This part closes the end of a router's table frame and gives the board fence something to be screwed to. Take the underside of the table beams as z = 0 and the table's centre line as y = 0.

Three hollow beams, 100 wide and 150 high, end against it at y = -370, 0 and 370. A table plate 840 mm wide lies on top at z = 150. The fence and its stops are held by M8 screws at y = ±300, z = 95 and 130; these reach 9 mm into our part. The other end of the table uses two of the same places for a tool length setter.

A board pushed by the cutter loads the fence with 700 N near z = 213; near the fence's end, at y = 360, this puts 770 N on one stop and tips it about the fence's lower edge at z = 80, which pulls the upper screw with 770 x 133 / 50, about 2 kN. The outer face must be flat. 160 a year.

The part has to join three beam ends, support the edge of the table plate and hold four M8 threads. One flat plate does all of it: 840 x 150 mm, the full section of the frame, laser-cut from S235 and welded to the beams.

It is 10 mm thick because the fence screws reach in 9 mm, and the threads are cut straight into the plate. That is more than one screw diameter, ample for 2 kN. No nuts or bosses are needed behind it.

The threads at y = ±300 fall between the beams, whose sides stand at 50 and 320 mm, so tapping breaks into no weld or tube wall. All plates carry the same four threads, and either end of the table can take the fence or the setter. Corners are rounded 3 mm. Paint follows welding, with the threads masked.

CAD program (OpenSCAD, mm):

```openscad
// Table end.

$fn = 96;

CROSS_TOP = 490;
TABLE_W = 840;
TABLE_BEAM = [100, 150, 5];
TABLE_END = 10;
STOP_Y = 300;
STOP_SCREWS_Z = [585, 620];

module rounded(w, h, radius, at = [0, 0]) {
    translate(at)
        offset(r = radius)
            square([w - 2 * radius, h - 2 * radius], center = true);
}

module plate() {
    rotate([90, 0, 90])
        linear_extrude(height = TABLE_END, center = true)
            difference() {
                rounded(TABLE_W, TABLE_BEAM[1], 3, [0, TABLE_BEAM[1] / 2]);
                for (y = [-STOP_Y, STOP_Y], z = STOP_SCREWS_Z)
                    translate([y, z - CROSS_TOP])
                        circle(d = 8);
            }
}

plate();
```
